Here's an awkward gear: its axis stands on a fixed boss, and its teeth have to run low down round that boss. It's the second reduction in a robot servo, greased, at about 540 rpm.

Heights are from the gear deck. The boss is 7.0 mm across up to 2.8 mm, with its centre 0.2 mm off the wheel's axis, then at most 4.8 mm across up to 5.0. The steel pinion that carries the wheel has a shank 3.04 mm thick from 5.1 to 7.5, with its teeth above. The driving pinion, 9.2 mm away, has 11 teeth, module 0.3, 20 degrees, shift +0.45, from 1.1 to 3.0. The ratio is 50:11. A flat gear passes at 1.1, and a pinion 6.75 mm across stands 9.2 mm away from 3.1 to 7.9. The walls are 8.6 mm from the axis.

At stall it carries 20 N on the teeth and 0.15 N m. We need 50,000 a year.

The teeth belong at about 2 mm and the shank that carries them starts at 5.1, so the wheel becomes a top hat. A toothed rim 1.2 mm thick runs from 1.5 to 2.7 mm, and the hat rises to the pinion's teeth at 7.5.

The hat is hollow to 7.8 mm, which clears the off-centre boss by 0.2 mm. Its outside is 10.2 mm, so the wall is 1.2 mm and the neighbouring pinion stays 0.7 mm away. The roof is 1.4 mm thick with a 3.00 mm bore, 0.04 tight on the shank.

It has 50 teeth with a shift of -0.28, 15.43 mm across. The flat gear below is 0.4 mm away. Brass C360 suits a piece with this much turning: hat, rim and bore are turned in one holding so that they run true to each other, the hollow in a second, and the teeth are hobbed last.

The part in build123d (millimetres):

```python
"""Second wheel, hat upward; z = 0 is the underside of the rim, 1.5 mm above the gear deck."""

import math
from collections import namedtuple
from build123d import *

PINION_BACKLASH, WHEEL_BACKLASH = 0.02, 0.04  # off each tooth: room for the scatter of the moulded centres
Teeth = namedtuple("Teeth", "module count shift angle topped backlash", defaults=(20, 0.0, PINION_BACKLASH))  # pressure angle; turned off the tips
WHEEL_2 = Teeth(0.3, 50, -0.28, backlash=WHEEL_BACKLASH)
EDGE, LEAD_IN = 0.1, 0.3  # chamfers: on the rim and both bores; round the top of the hat
WHEEL_2_FACE = 1.2
WHEEL_2_BORE = 3.0
HAT_D, HAT_BORE, HAT_H, HAT_ROOF = 10.2, 7.8, 6.0, 1.4  # the hat covers the fixed boss


def turned(profile):
    """Half a section, from (radius, z) points, to revolve about z."""
    with BuildSketch(Plane.XZ, mode=Mode.PRIVATE) as section:
        Polygon(*profile, align=None)
    return section.sketch


def tip_radius(teeth):
    return teeth.module * (teeth.count / 2 + 1 + teeth.shift) - teeth.topped


def tooth_gaps(teeth, z):
    """The involute gaps of a gear at height z, with a tooth on +x."""
    pressure = math.radians(teeth.angle)
    pitch = teeth.module * teeth.count / 2
    base, root = pitch * math.cos(pressure), pitch - teeth.module * (1.25 - teeth.shift)
    start, end = max(base, root), tip_radius(teeth) + 0.1 * teeth.module
    thickness = teeth.module * (math.pi / 2 + 2 * teeth.shift * math.tan(pressure)) - teeth.backlash

    def flank(radius, side):
        roll = math.acos(min(base / radius, 1))
        angle = math.pi / teeth.count - thickness / (2 * pitch) - (math.tan(pressure) - pressure) + (math.tan(roll) - roll)
        return radius * math.cos(angle), side * radius * math.sin(angle)

    with BuildSketch(mode=Mode.PRIVATE) as gap:
        with BuildLine():
            for side in (1, -1):
                Spline(*(flank(start + (end - start) * k / 4, side) for k in range(5)))
                if root < base:
                    Line(flank(root, side), flank(base, side))
            Line(flank(root, 1), flank(root, -1))
            Polyline(flank(end, 1), (end + teeth.module, 0), flank(end, -1))
        make_face()
    with BuildSketch(Plane.XY.offset(z), mode=Mode.PRIVATE) as gaps:
        with PolarLocations(0, teeth.count, start_angle=180 / teeth.count):
            add(gap.sketch)
    return gaps.sketch


tip, hat, hollow, hole = tip_radius(WHEEL_2), HAT_D / 2, HAT_BORE / 2, WHEEL_2_BORE / 2
with BuildPart() as wheel:
    revolve(turned([(hollow + EDGE, 0), (tip - EDGE, 0), (tip, EDGE), (tip, WHEEL_2_FACE - EDGE), (tip - EDGE, WHEEL_2_FACE),
                    (hat, WHEEL_2_FACE), (hat, HAT_H - LEAD_IN), (hat - LEAD_IN, HAT_H), (hole + EDGE, HAT_H), (hole, HAT_H - EDGE),
                    (hole, HAT_H - HAT_ROOF), (hollow, HAT_H - HAT_ROOF), (hollow, EDGE)]), Axis.Z)
    extrude(tooth_gaps(WHEEL_2, 0), WHEEL_2_FACE, mode=Mode.SUBTRACT)

result = wheel.part
```
